Inside each shock of a small rock crawler, a piston has to slow the spring by forcing thin silicone oil past itself. It slides 14 mm in an anodised aluminium bore of 6.5 mm and screws onto the M2 x 0.4 thread, 3 mm long, at the end of a 2 mm steel rod. At full extension it lands on the flat end of the bore and stops the shock, with up to 50 N. The vehicle is light and its springs are soft, 0.2 N/mm, so the damping must be gentle. 80 pistons are needed a year.

Brass C360 turns and drills cleanly and slides well in an oiled aluminium bore. The piston is 3 mm long, which uses all of the rod's thread, 7.5 turns, for the 50 N stop.

The diameter is 6.42 mm. The gap of 0.04 mm all round guides the piston and passes little oil: its area is about 0.8 mm². Two 1.1 mm holes add 1.9 mm², so most of the flow goes through drilled holes, which are easier to repeat than a gap. They also make the damping easy to tune with another drill.

The holes lie 2.1 mm from the axis. That leaves about 0.55 mm of metal on both sides, toward the thread and toward the rim. The damping itself has to be tested with the oil.

The model, in build123d:

```python
"""Piston."""

from functools import cache
from build123d import *

BODY_BORE = 6.5
SHOCK_ROD_D = 2
PISTON_T = 3
PISTON_HOLE = 1.1
PISTON_HOLE_R = 2.1
STANDING = (Align.CENTER, Align.CENTER, Align.MIN)
CUT = Mode.SUBTRACT


def section(points, plane=Plane.XZ):
    """A closed outline through (r, z); a third number is the radius of an arc that ends there, positive when it bulges outward."""
    with BuildSketch(plane) as outline:
        with BuildLine():
            for a, b in zip(points, points[1:] + points[:1]):
                RadiusArc(a[:2], b[:2], -b[2]) if len(b) > 2 else Line(a[:2], b)
        make_face()
    return outline.sketch


def turned(outside, inside=None):
    """The half section of a turned piece; both contours are listed with z rising."""
    return section(outside + (inside[::-1] if inside else [(0, outside[-1][1]), (0, outside[0][1])]))


def steps(start, *lands, lead=0.2):
    """The contour of a stepped shaft from its (diameter, end) lands, with both ends chamfered."""
    points = []
    for d, end in lands:
        points += [(d / 2, start), (d / 2, end)]
        start = end
    (r0, z0), (r1, z1) = points[0], points[-1]
    return [(r0 - lead, z0), (r0, z0 + lead), *points[1:-1], (r1, z1 - lead), (r1 - lead, z1)]


def bore(d, start, end):
    return [(d / 2, start), (d / 2, end)]


PISTON = steps(0, (BODY_BORE - 0.08, PISTON_T))


@cache
def make_piston():
    with BuildPart() as piston:
        revolve(turned(PISTON, bore(SHOCK_ROD_D, 0, PISTON_T)), Axis.Z)
        with PolarLocations(PISTON_HOLE_R, 2):
            Cylinder(PISTON_HOLE / 2, PISTON_T, align=STANDING, mode=CUT)
    return piston.part


result = make_piston()
```
